- A ball screw's nut must not run off the free end, or its balls fall out. This part stops it there.
- Shaft: 40 mm, stepping down to a 29.96 mm stub. The step is the datum.
- A circlip for a 30 mm shaft sits on the stub, its groove starting 6 mm from the datum.
- The nut arrives with its end face at the datum. Inside that face, flush with it, is an acetal ring of 40.4 mm bore and 53.9 mm outside diameter. The ring may be renewed after a crash, but must survive a stall.
- Load: 11.3 kN at motor stall, away from the shaft's step. Normal travel ends earlier, on the machine's buffers.
- 400 a year, in grease and damp air.

A plain turned ring of C45 does this. It is 6 mm thick, which fills the space between step and circlip, and its 30 mm bore slides on the stub.

The free choice is the outside diameter. At 45 mm, with 0.5 mm chamfers, the flat face reaches out to 44 mm and overlaps the acetal from 40.4 mm. That is 239 mm², so a stall presses on the plastic with 47 MPa: tolerable once, but a crash at speed will mark it, and the ring is then changed. A collar beyond the acetal's edge would strike steel and spare it; I accept the smaller one because the machine's buffers should act first.

The circlip takes the thrust on its groove's 0.68 mm shoulder, about 63 mm², at 180 MPa; a stall test has to prove it.

The model, in CadQuery:

```python
"""Stop collar."""

import cadquery as cq

EDGE = 0.5
COLLAR_D, COLLAR_BORE, COLLAR_T = 45, 30, 6

result = (
    cq.Workplane("XY")
    .circle(COLLAR_D / 2)
    .circle(COLLAR_BORE / 2)
    .extrude(COLLAR_T)
    .edges("%CIRCLE")
    .chamfer(EDGE)
)
```
